The skirt hides the running gear of a talking toy robot and carries its body. Heights are from the floor; the robot faces -y.

- Body: a round foot, 91 mm across, stands on the skirt at z = 80. Four 2.6 mm screws enter it from below at x = ±24, y = ±33. A forced arm tilts the body back with 6.5 N m about the foot's rear edge. The foot's gates leave marks on its side at z = 84, beside y = 0 at +x.
- Floor plate: 145.2 mm across, closes the skirt at z = 8. Its screws meet the skirt at z = 36, at (±35, -20) and (±37, 14), in sockets 5.6 mm wide and 1 deep.
- Front panel: shows from z = 25.7 to 71.5, up to 69 mm wide. Its two upright screws are at (±12, -36), z = 70.8.
- Side bands: cemented in from inside, showing from z = 33, where they reach y = ±54, to z = 49, where they reach ±42.
- Motor terminals reach z = 78.6 at y = 2; four wires rise past them.

Stay within 165 mm across. Indoor use, 850 mm drops, 60,000 a year.

I make it one ABS moulding, since ABS takes cement, self-tapping screws and knocks. The cone leans 0.25 mm per mm, so it leaves the mould freely. The wall is 1.5 mm, and 2.1 where the outside steps out round the middle. Windows at both sides and the front need three slides.

The deck at z = 80 has a seat 91.4 mm wide round the body's foot. The seat takes sideways push, and the screws only pull: 6.5 N m over the 78 mm from the seat's rear edge to the front pair is about 41 N each. The foot has 0.2 mm of play all round in the seat, and 2.9 mm holes would leave the screws only 0.15, so that a sideways push would reach them first. These four holes are therefore 3.2 mm wide, which leaves 0.3. A 44 mm hole in the deck clears the motor's terminals, which would otherwise touch its underside at 78.5, and lets the wires through.

Four posts hang from the deck to z = 36 for the floor's screws. They taper from 8 to 5.4 mm and are cored from above, so that they don't sink the deck. Two short bosses take the panel's screws. Fillets of 0.8 mm ring the roots of posts and bosses.

CAD program (CadQuery, mm):

```python
"""Skirt."""

import math
import cadquery as cq

DRAFT = 0.7
CORNER_R = 0.8
GATE_WAY_W = 5
GATE_WAY_GAP = 0.7
PILOT_D = 2.05
CLEAR_D = 3.2  # 0.3 all round a deck screw, more than the foot's 0.2 in its seat
BOSS_D = 5.4
DECK_Z, SEAT_R = 80, 45.5
LINE_DEPTH = 0.5
DECK_SCREWS = [(sx * 24, sy * 33) for sy in (-1, 1) for sx in (-1, 1)]
SKIRT_Z, SKIRT_R, SKIRT_SLOPE, SKIRT_WALL = 8, 73.1, 0.25, 1.5
MID_STEP, MID_TOP, HEM_STEP, HEM_TOP = 0.6, 60.5, 1.9, 30
MID_NOTCH = [(-44.8, 55), (44.8, 55), (49, 62.5), (-49, 62.5)]
HEM_NOTCH = [(-30, 18), (30, 18), (41, 34), (-41, 34)]
RIM_Z, RIM_TILT, RIM_SLOPE = 94.5, 14, 0.85
RIM_RINGS = (40, 1.1), (82, 0.3)  # the radii between which the bevel runs, and their shares of its tilt
LUG_Z, LUG_H, LUG_W, LUG_RISE = 72, 10, 16, 2.4
BAND_LOW, BAND_HIGH = (40.9, 53.8, 33), (47.2, 42, 49)  # front corners of the side window
BAND_FACET = [(-55.4, 32.6), (-52, 32.6), (-39.5, 48.5), (-43, 54.8)]  # sunk between the window and the front shield, seen from the side
PANEL = [(-22, 25.7), (22, 25.7), (25, 31.5), (34.5, 33), (28.8, 71.5), (-28.8, 71.5), (-34.5, 33), (-25, 31.5)]
PANEL_GAP = 0.45
PANEL_SCREWS, PANEL_EAR_Z = [(-12, -36), (12, -36)], 70.8
FLOOR_SCREWS, FLOOR_JOINT = [(-35, -20), (35, -20), (-37, 14), (37, 14)], 36
HARNESS_HOLE, HARNESS_Y = 44, 6  # over the motor's terminals


def tan(degrees):
    return math.tan(math.radians(degrees))


def polar(r, degrees):
    return r * math.cos(math.radians(degrees)), r * math.sin(math.radians(degrees))


def tapered(workplane, base, top, length):
    """A prism between two rounded rectangles (width, height, corner radius)."""
    low, high = (cq.Sketch().rect(w, h).vertices().fillet(r) for w, h, r in (base, top))
    return workplane.placeSketch(low, high.moved(cq.Location(cq.Vector(0, 0, length)))).loft(ruled=True)


def turned(profile):
    """A body of revolution from corners (radius, height), with its seam at the back."""
    return cq.Workplane("YZ").polyline(profile).close().revolve(360, (0, 0, 0), (0, 1, 0))


def notch(points):
    """The outline of a notch in the front, ready to be extruded forward."""
    return cq.Workplane("XZ", origin=(0, -20, 0)).polyline(points).close()


def footed(body):
    """A post with a fillet round its foot, where it leaves the deck's underside downward."""
    level = DECK_Z - SKIRT_WALL
    ground = cq.Workplane("XY", origin=(0, 0, level)).rect(20, 20).extrude(3)
    return body.union(ground).edges(cq.NearestToPointSelector((0, 0, level))).fillet(CORNER_R).cut(ground)


def gate_way(edge, mouth, floor):
    """The groove in a seat that clears the gate's mark on the piece in it, whose edge crosses the x axis at edge."""
    length, width = mouth - floor, 1 + GATE_WAY_GAP
    grow = length * tan(1)
    start = cq.Workplane("XY", origin=(edge - 1 + width / 2, 0, floor))
    return tapered(start, (width, GATE_WAY_W, 0.4), (width + 2 * grow, GATE_WAY_W + 2 * grow, 0.4 + grow), length)


def pilot(mouth, depth):
    """A pilot hole with its lead-in, from the height mouth upward."""
    r = PILOT_D / 2
    return turned([(0, mouth - 0.1), (r + 0.4, mouth - 0.1), (r, mouth + 0.3), (r - depth * tan(0.6), mouth + depth), (0, mouth + depth)])


def skirt_r(z, step=0):
    return SKIRT_R - SKIRT_SLOPE * (z - SKIRT_Z) + step


def skirt_cone(step, low=SKIRT_Z, high=100):
    return turned([(0, low), (skirt_r(low, step), low), (skirt_r(high, step), high), (0, high)])


def rim_z(r):
    return RIM_Z - RIM_SLOPE * (r - SEAT_R)


def rim_bevel():
    """The bevel round the top, which dips toward the front."""
    rings = [
        cq.Wire.assembleEdges([
            cq.Edge.makeEllipse(
                r,
                r / math.cos(math.radians(RIM_TILT)),
                cq.Vector(0, 0, rim_z(r)),
                cq.Vector(0, -tan(RIM_TILT * k), 1),
                cq.Vector(1, 0, 0),
            )
        ])
        for r, k in RIM_RINGS
    ]
    return cq.Solid.makeLoft(rings, True)


def hip_seat(inset):
    r, z = SEAT_R + 0.2 + inset, DECK_Z - inset
    reach = (CORNER_R + 0.8 * inset) / tan(45.5)  # from the corner to the ends of its fillet
    along, up = polar(reach, 89)
    return (
        cq.Workplane("YZ")
        .moveTo(0, z)
        .lineTo(r - reach, z)
        .tangentArcPoint((r + along, z + up), relative=False)
        .lineTo(r + (110 - z) * tan(1), 110)
        .lineTo(0, 110)
        .close()
        .revolve(360, (0, 0, 0), (0, 1, 0))
    )


def skirt_skin():
    """The stepped cone with the seat for the hips."""
    above = turned([(SEAT_R - 2, rim_z(SEAT_R - 2)), (SEAT_R + 20, rim_z(SEAT_R + 20)), (SEAT_R + 20, 110), (SEAT_R - 2, 110)])
    dip = (
        cq.Workplane("XY", origin=(0, -30, 73))
        .box(132, 72, 37, centered=(True, True, False))
        .cut(cq.Workplane(obj=rim_bevel()))
        .cut(cq.Workplane("XY", origin=(0, 0, 50)).circle(SEAT_R - 1).extrude(70))
    )
    hem = turned([(0, SKIRT_Z), (skirt_r(SKIRT_Z, HEM_STEP), SKIRT_Z), (skirt_r(HEM_TOP, HEM_STEP), HEM_TOP), (skirt_r(HEM_TOP + 1.8), HEM_TOP + 1.8), (0, HEM_TOP + 1.8)])
    return (
        skirt_cone(0)
        .cut(above)
        .cut(hip_seat(0))
        .cut(dip)
        .union(skirt_cone(MID_STEP, high=MID_TOP).cut(notch(MID_NOTCH).extrude(70)))
        .union(hem.cut(notch(HEM_NOTCH).extrude(70)))
    )


def skirt_room(inset):
    """What lies so far inside the skirt's skin, with fillets under the rim and the hem's step."""
    drop, low = inset * math.hypot(1, RIM_SLOPE), SKIRT_Z - 1
    hem_step = HEM_STEP - 0.1 - inset
    (inner, near), (outer, far) = RIM_RINGS
    rings = []
    for r, z, k in ((outer, 0, 0), (outer, rim_z(outer) - drop, far), (inner, rim_z(inner) - drop, near), (inner, 105, 0)):
        spots = [polar(r, 90 + 10 * i) for i in range(36)]
        points = [cq.Vector(x, y, z + min(y, 0) * tan(RIM_TILT * k)) for x, y in spots]
        rings.append(cq.Wire.assembleEdges([cq.Edge.makeSpline(points, periodic=True, parameters=list(range(37)))]))
    under_rim = cq.Workplane(obj=cq.Solid.makeLoft(rings, True))
    hem = skirt_cone(hem_step, low, HEM_TOP - 2).cut(notch(HEM_NOTCH).offset2D(inset, "intersection").extrude(70))

    def is_crease(edge):
        """Whether an edge bounds the hem's cone, or is the one between the seat and the rim."""
        x, y, z = edge.positionAt(0.5).toTuple()
        r = math.hypot(x, y)
        if r < SEAT_R + 3:
            return edge.geomType() not in ("LINE", "CIRCLE")
        return z > SKIRT_Z and abs(r - skirt_r(z, hem_step)) < 0.01 and edge.BoundingBox().xlen > 1

    room = skirt_cone(-inset, low).intersect(under_rim).cut(hip_seat(inset)).union(hem)
    return room.edges().filter(is_crease).fillet(CORNER_R)


def band_window():
    """The side window; its ends flare outward."""
    frames = []
    for x in (32, 72):
        (y0, z0), (y1, z1) = ((y + (x - at) / 2, z + way * (x - 32) * tan(0.7)) for (at, y, z), way in ((BAND_LOW, -1), (BAND_HIGH, 1)))
        corners = [(-y0, z0), (y0, z0), (y1, z1), (-y1, z1)]
        frames.append(cq.Wire.makePolygon([cq.Vector(x, y, z) for y, z in corners], close=True))
    return cq.Workplane(obj=cq.Solid.makeLoft(frames, True))


def band_facet():
    """The sunk facet beside a window; its front wall stands square to the skin."""
    low, high = (cq.Vector(math.sqrt(skirt_r(z, MID_STEP + 0.4) ** 2 - y**2), y, z) for y, z in (BAND_FACET[0], BAND_FACET[-1]))
    wall = cq.Plane(origin=low, xDir=high - low, normal=(high - low).cross(cq.Vector(1, -1, 0)))
    return (
        cq.Workplane("YZ", origin=(30, 0, 0))
        .polyline(BAND_FACET)
        .close()
        .extrude(30)
        .intersect(cq.Workplane(wall).rect(200, 200).extrude(100))
        .cut(skirt_cone(MID_STEP - LINE_DEPTH))
    )


def skirt_lug():
    grow = 9 * tan(12) - 1
    start = cq.Workplane("YZ", origin=(53, 0, LUG_Z))
    lug = tapered(start, (LUG_W + 2 * grow, LUG_H + 2 * grow, 1 + grow), (LUG_W - 2, LUG_H - 2, 0.3), 9)
    return lug.intersect(skirt_cone(LUG_RISE)).cut(skirt_cone(-0.8))


def panel_opening():
    """The opening for the front panel, with a gap all round it."""
    return (
        cq.Workplane("XZ", origin=(0, -45, 0))
        .polyline(PANEL)
        .close()
        .offset2D(PANEL_GAP, "intersection")
        .extrude(35)
        .edges("|Y")
        .filter(lambda e: e.Center().z < 26)
        .fillet(2 + PANEL_GAP)
        .edges("|Y")
        .filter(lambda e: 30 < e.Center().z < 32)
        .fillet(2 - PANEL_GAP)
        .edges("|Y")
        .filter(lambda e: e.Center().z > 32)
        .fillet(4.5 + PANEL_GAP)
    )


skirt = (
    skirt_skin()
    .union(skirt_lug().mirror("YZ", union=True))
    .cut(skirt_room(SKIRT_WALL))
    .cut(gate_way(SEAT_R, RIM_Z + 1, DECK_Z + 1))
    .cut(band_window().mirror("YZ", union=True))
    .cut(band_facet().mirror("YZ", union=True))
    .cut(panel_opening())
)

post = footed(turned([(0, FLOOR_JOINT), (BOSS_D / 2, FLOOR_JOINT), (BOSS_D / 2 + 0.1, FLOOR_JOINT + 7), (3.5, FLOOR_JOINT + 9), (4, DECK_Z - 1), (0, DECK_Z - 1)]))
post_low, post_high = FLOOR_JOINT + 10, DECK_Z + 1
post_bore = turned([(0, post_low), (2.1, post_low), (2.1 + (post_high - post_low) * tan(DRAFT), post_high), (0, post_high)])
post_pilot = pilot(FLOOR_JOINT, 11)
for x, y in FLOOR_SCREWS:
    skirt = (
        skirt.union(post.translate((x, y, 0)))
        .cut(post_bore.translate((x, y, 0)))
        .cut(post_pilot.translate((x, y, 0)))
    )

ear_root_r = BOSS_D / 2 + (DECK_Z - 1 - PANEL_EAR_Z) * tan(DRAFT)
ear = footed(turned([(0, PANEL_EAR_Z), (BOSS_D / 2, PANEL_EAR_Z), (ear_root_r, DECK_Z - 1), (0, DECK_Z - 1)]))
ear_pilot = pilot(PANEL_EAR_Z, 8)
for x, y in PANEL_SCREWS:
    skirt = skirt.union(ear.translate((x, y, 0))).cut(ear_pilot.translate((x, y, 0)))

deck = cq.Workplane("XY", origin=(0, 0, DECK_Z - 3))
skirt = skirt.cut(deck.center(0, HARNESS_Y).circle(HARNESS_HOLE / 2).extrude(6))
for x, y in DECK_SCREWS:
    skirt = skirt.cut(cq.Workplane("XY", origin=(x, y, DECK_Z - 3)).circle(CLEAR_D / 2).extrude(6))

result = skirt
```
